The operator of a hydraulic chuck turns this screw to build up oil pressure. It works in an M10x1 hole. From the thread's mouth there is full thread to 12.5 and a 9 mm core to 14. There a cone of 30 degrees to the axis begins, narrowing from 8.8 to the 8 mm cylinder.

The screw pushes a piston with 5.5 kN through 5 mm of travel and must then come to a hard stop on that cone. Tightening torque is 12 Nm with a 5 mm hex key. Released, it may stand about 5 above the thread's mouth before it shows at the surface.

The push goes through a bought M5x8 set screw that protrudes 0.7 from the tip. Our fitter turns it to set the pressure while the chuck is clamped, so a key must reach it from outside. Thread locker then holds it, and resin fills its socket. We need 3,000 a year, for use among coolant and chips.

The set screw has to be reached with the chuck clamped, so an M5 thread runs right through the screw on its axis, and the fitter's key enters by the operator's socket. That socket is 5.1 across flats and 4.5 deep, with a drilled pilot to 5.5 that gives the broach chip room.

The tip is a cone of 30 degrees, from 8.6 down to 7.6, which lands flat on the body's cone. Behind it a plain 8.6 dog passes through the 9 mm core. The M10x1 thread is 9.5 long. At the stop it ends 10 deep, well inside the 12.5 of full thread, so the cone stops the screw and not the thread's run-out. With a length of 14.5, it stands 4.5 above the thread's mouth when released.

It is turned from 42CrMo4 bar and hardened after broaching, because cone, socket and thread are loaded at every tool change.

The part in build123d (millimetres):

```python
"""Clamping screw. z = 0 is its socket end, 0.5 below the thread's mouth at the stop; the tip points to -z."""

from math import radians, tan
from build123d import *

LEAD_ANGLE, DRILL_POINT = 30, 118
LEAD = 1 / tan(radians(LEAD_ANGLE))  # length of a lead-in cone per mm of radius
POINT = 1 / tan(radians(DRILL_POINT / 2))  # likewise of a drill's point
CLAMP_M = 10
SCREW_L, SCREW_THREAD, DOG_D, DOG_TIP_D, THREAD_CHAMFER = 14.5, 9.5, 8.6, 7.6, 0.7
SCREW_HEX, SOCKET_DEPTH, SOCKET_DRILLED = 5.1, 4.5, 5.5
ADJUSTER_M = 5


def drilling(d, depth, point=POINT, above=0):
    """The room that a drill leaves below z = 0."""
    with BuildPart() as hole:
        with BuildSketch(Plane.XZ):
            Polygon((0, above), (0, -depth - d / 2 * point), (d / 2, -depth), (d / 2, above), align=None)
        revolve(axis=Axis.Z)
    return hole.part


def socket(across_flats, depth, drilled):
    """The room of a hexagon socket and of its pilot hole."""
    with BuildPart() as room:
        with BuildSketch():
            RegularPolygon(across_flats / 2, 6, major_radius=False)
        extrude(amount=-depth)
    return [drilling(across_flats, drilled), room.part]


def corners(sketch, *places):
    return [sketch.vertices().sort_by_distance((d / 2, z, 0))[0] for d, z in places]


def half_section(*points):
    """A polygon of (diameter, z) corners."""
    return [(d / 2, z) for d, z in points]


with BuildPart() as screw:
    with BuildSketch(Plane.XZ) as outline:
        Polygon(half_section(
            (0, 0), (0, -SCREW_L), (DOG_TIP_D, -SCREW_L), (DOG_D, (DOG_D - DOG_TIP_D) / 2 * LEAD - SCREW_L),
            (DOG_D, -SCREW_THREAD), (CLAMP_M, THREAD_CHAMFER - SCREW_THREAD), (CLAMP_M, 0)), align=None)
        chamfer(corners(outline, (CLAMP_M, 0)), THREAD_CHAMFER)
    revolve(axis=Axis.Z)
    add(socket(SCREW_HEX, SOCKET_DEPTH, SOCKET_DRILLED), mode=Mode.SUBTRACT)
    Hole(ADJUSTER_M / 2)

result = screw.part
```
